This part carries the electronics inside a dry hull of 390 mm bore. Eight a year.

Measure back from the inner face of the front cap, and up from the hull's axis. The units stand at a height of -80 mm:
- inertial unit, 180 x 180 mm, 4.5 kg, centred at 125 mm; it has two 4 mm dowel holes 120 mm apart along its middle, and must keep its heading when refitted
- sonar processor, 240 x 220 mm, 9 kg, at 365 mm
- computer, 2.2 kg, at 575 mm
- small units, 0.9 kg together, at 707 to 809 mm
- safety board, 84 x 64 mm, on four M3 standoffs, at 805 mm.

The cap offers four M8 threads at ±91 mm across and ±52.5 mm high, and two 4 mm dowels at ±106 mm across, 61 mm below the axis. Its connectors sit at ±75 mm on the axis and need room out to 100 mm. At 878 mm a support disc, 2 kg with its fittings, takes two M8 screws, ±91 mm across and 52.5 mm below the axis.

On the bench, before it is slid in, the cap alone holds everything.

Held by the cap alone, the units, the disc and the tray's own 4.3 kg load this cantilever with about 90 N m at its root, and little at its far end. So the side walls slope: their tops rise from 40 mm below the axis at the back to 72 mm above it at the cap.

There the walls turn inward as flanges. Four M8 screws in two rows 105 mm apart take the moment, about 430 N each. The flanges' inner edges step back to 100 mm for the connectors. Two tabs at the back meet the disc.

One 4 mm sheet of 5052-H32, laser-cut and folded, makes floor, walls, flanges and tabs without a weld. The alloy bends on an inside radius of one thickness. The tray is 260 mm wide over its walls.

Dowel holes are reamed in a jig: two to the cap, and two 120 mm apart under the inertial unit, so that its heading returns after service.

The part in FreeCAD (millimetres):

```python
"""Tray. x runs forward along the hull, with the front cap's inner face at x = 1315; z runs up from the hull's axis."""

import FreeCAD as App
import Part
from FreeCAD import Vector
from math import cos, radians, sin

NOSE_JOINT = 1340
CLEARANCE = {3: 3.4, 4: 4.5, 5: 5.5, 6: 6.6, 8: 9, 10: 11, 12: 12.5}
SMALL_DOWEL = (4, 12)
BAY_END = 330
CAP_T = 22
CAP_SPIGOT = 25
PAYLOAD_START = BAY_END + CAP_T
RACK_R = 105
RACK_ANGLES = (90, 210, 330)
DISC_T = 12
DISC_GAP = 48
TRAY_T, TRAY_W, TRAY_Z, TAB_W, TAB_TOP = 4, 260, -80, 40, -34
WALL_TOP, FLANGE_IN, FLANGE_RELIEF = (-40, 72), 76, (100, 15)  # the tray's walls rise from its back to its cap, where they turn in as flanges
TRAY_DOWEL_R, ALIGN_PITCH = 122, 120
TRAY_FRONT, TRAY_BACK = NOSE_JOINT - CAP_SPIGOT, PAYLOAD_START + CAP_SPIGOT + DISC_GAP + DISC_T
TRAY_UNITS = {  # name: (x, y, length, width, height)
    "Inertial unit": (1190, 0, 180, 180, 160), "Sonar processor": (950, 0, 240, 220, 140), "Computer": (740, 0, 150, 200, 70),
    "Ethernet switch": (608, -62, 90, 80, 35), "Converter 24 V": (608, 70, 90, 60, 25), "Converter 12 V": (506, 70, 90, 60, 25)}
SAFETY_AT = (510, -58)
SAFETY_BOARD = (84, 64)
BOARD_INSET = 4
FLIP = App.Rotation(Vector(1, 0, 0), 180)


def polar(r, angle):
    return r * cos(radians(angle)), r * sin(radians(angle))


def circle(r, angles):
    return [polar(r, a) for a in angles]


def corners(x, y, at=(0, 0)):
    return [(at[0] + i * x, at[1] + j * y) for i, j in ((1, 1), (-1, -1), (-1, 1), (1, -1))]


def on_top(z, points):
    return [App.Placement(Vector(x, y, z), App.Rotation()) for x, y in points]


def beneath(z, points):
    return [App.Placement(Vector(x, y, z), FLIP) for x, y in points]


def cutters(places, d):
    """Holes of one size. Each place lies in a mouth, with z pointing out of the metal."""
    over = 1.5
    cutter = Part.makeCylinder(d / 2, TRAY_T + 1 + over, Vector(0, 0, -TRAY_T - 1))
    return [cutter.transformed(place.toMatrix()) for place in places]


def drill(part, holes):
    """Cuts a table of holes in the part."""
    return part.cut([cutter for places, d in holes.values() for cutter in cutters(places, d)])


def unit_bolts(x, y, length, width, _):
    """A boxed unit's feet: four, or two across the corners of a small one."""
    return corners(length / 2 - 8, width / 2 - 8, (x, y))[:4 if length > 100 else 2]


def board_bolts(size, at=(0, 0)):
    return corners(size[0] / 2 - BOARD_INSET, size[1] / 2 - BOARD_INSET, at)


TAB_Y, TAB_Z = polar(RACK_R, RACK_ANGLES[2])
ALIGN_DOWELS = [(-ALIGN_PITCH / 2, 0), (ALIGN_PITCH / 2, 0)]  # they repeat the inertial unit's heading


def on_flanges(points):
    return [App.Placement(Vector(TRAY_FRONT - TRAY_T, y, z), App.Rotation(Vector(0, 1, 0), -90)) for y, z in points]


TRAY_HOLES = {  # name: (places, diameter)
    "units": (beneath(TRAY_Z - TRAY_T, [p for unit in TRAY_UNITS.values() for p in unit_bolts(*unit)]), CLEARANCE[5]),
    "unit dowels": (beneath(TRAY_Z - TRAY_T, [(TRAY_UNITS["Inertial unit"][0] + x, y) for x, y in ALIGN_DOWELS]), SMALL_DOWEL[0]),
    "board": (on_top(TRAY_Z, board_bolts(SAFETY_BOARD, SAFETY_AT)), 3),
    "flanges": (on_flanges(corners(TAB_Y, TAB_Z)), CLEARANCE[8]),
    "cap dowels": (on_flanges(circle(TRAY_DOWEL_R, RACK_ANGLES[1:])), SMALL_DOWEL[0] + 0.05),
    "tabs": ([App.Placement(Vector(TRAY_BACK + TRAY_T, way * TAB_Y, TAB_Z), App.Rotation(Vector(0, 1, 0), 90)) for way in (-1, 1)], CLEARANCE[8])}


def bent_leg(t, leg, origin, out, up):
    """A flange's section: it leaves a sheet's edge at the origin, bends up on a radius of one thickness, and stands leg high."""
    def at(x, y):
        return origin + out * x + up * y

    def bend(r):
        return Part.Arc(at(0, 2 * t - r), at(r * sin(radians(45)), 2 * t - r * cos(radians(45))), at(r, 2 * t)).toShape()

    return Part.Face(Part.Wire([
        bend(2 * t),
        Part.LineSegment(at(2 * t, 2 * t), at(2 * t, leg)).toShape(),
        Part.LineSegment(at(2 * t, leg), at(t, leg)).toShape(),
        Part.LineSegment(at(t, leg), at(t, 2 * t)).toShape(),
        bend(t),
        Part.LineSegment(at(0, t), at(0, 0)).toShape()]))


def tray_wall():
    """(x, z) of a wall, above its bend."""
    back, front, foot = TRAY_BACK + 4 * TRAY_T, TRAY_FRONT - 2 * TRAY_T, TRAY_Z + TRAY_T
    return [(back, foot), (front, foot), (front, WALL_TOP[1]), (back, WALL_TOP[0])]


def flange_edge():
    """(y, z) of a flange's inner edge, which gives way to a connector."""
    floor, half = FLANGE_RELIEF
    return [(FLANGE_IN, -2 * half), (floor, -half), (floor, half), (FLANGE_IN, 2 * half)]


def polygon(points):
    return Part.Face(Part.makePolygon(points + points[:1]))


back, front, half, low = TRAY_BACK + 2 * TRAY_T, TRAY_FRONT - 2 * TRAY_T, TRAY_W / 2 - 2 * TRAY_T, TRAY_Z - TRAY_T
X, Y, Z = Vector(1, 0, 0), Vector(0, 1, 0), Vector(0, 0, 1)

floor = Part.makeBox(front - back, half, TRAY_T, Vector(back, 0, low))
tab = bent_leg(TRAY_T, TAB_TOP - low, Vector(back, TAB_Y - TAB_W / 2, low), -X, Z).extrude(Y * TAB_W)
wall_bend = bent_leg(TRAY_T, 3 * TRAY_T, Vector(back + 2 * TRAY_T, half, low), Y, Z).extrude(X * (front - back - 2 * TRAY_T))
wall = polygon([Vector(x, TRAY_W / 2, z) for x, z in tray_wall()]).extrude(Y * -TRAY_T)
flange = bent_leg(TRAY_T, TRAY_W / 2 - FLANGE_IN, Vector(front, TRAY_W / 2, -WALL_TOP[1]), X, -Y).extrude(Z * (2 * WALL_TOP[1]))
relief = polygon([Vector(TRAY_FRONT, y, z) for y, z in flange_edge()]).extrude(X * -TRAY_T)

side = floor.multiFuse([tab, wall_bend, wall, flange.cut(relief)]).removeSplitter()
tray = side.fuse(side.mirror(Vector(0, 0, 0), Y)).removeSplitter()

result = drill(tray, TRAY_HOLES)
Part.show(result)
```
